Where a robot's lower arm pivots, the cable harness enters the arm through a round pocket in its side. The pocket needs a lid that also holds the harness, so that the cables inside lie still while the arm swings.

- Pocket 194 mm across; round it a machined seat, 224 mm across, sunk in the casting.
- Four M5 threads in the seat on a 208 mm circle, at 45° to the arm's length.
- The harness is gripped on the pocket's centre by a bought cable gland with an M63 × 1.5 neck, 18 mm long, and a 7 mm lock nut.
- Load: the twist and tug of a 42 mm cable bundle.
- Spray finds its way in along the cables and must not stand in the pocket when the arm is upright.
- 300 pieces yearly.

A flat disc is enough, because the seat is flat and the gland brings its own clamping. I cut it by laser from 3 mm mild steel and paint it. With the 7 mm nut that uses 10 of the gland's 18 mm neck.

The disc is 222 mm across, 1 mm clear of the seat's edge all round, and rests on a land 14 mm wide. The centre hole is 63.5 mm, and four 5.5 mm holes take the M5 screws.

Water is let out rather than sealed out, since a gland round a bundle of separate cables will always leak a little. A 6 mm hole sits 94 mm below the centre, so its lower edge is level with the pocket's floor and nothing stays behind.

CAD program (CadQuery, mm):

```python
"""Hub cover. It lies on its seat at z = 0, with z pointing out of the arm; y points down when the arm is upright."""

import cadquery as cq

SHEET = 3
POCKET_D = 194
ARM_COVER_D = 222
GLAND_THREAD = 63
HUB_DRAIN = 6  # a hole in the hub cover, at the pocket's lowest point
ARM_COVER_BOLTS_PITCH_D = 208
ARM_COVER_BOLTS_HOLE_D = 5.5  # clearance for M5

result = (
    cq.Workplane("XY")
    .circle(ARM_COVER_D / 2)
    .circle((GLAND_THREAD + 0.5) / 2)
    .polarArray(ARM_COVER_BOLTS_PITCH_D / 2, 45, 360, 4)
    .circle(ARM_COVER_BOLTS_HOLE_D / 2)
    .pushPoints([(0, (POCKET_D - HUB_DRAIN) / 2)])
    .circle(HUB_DRAIN / 2)
    .extrude(SHEET)
)
```
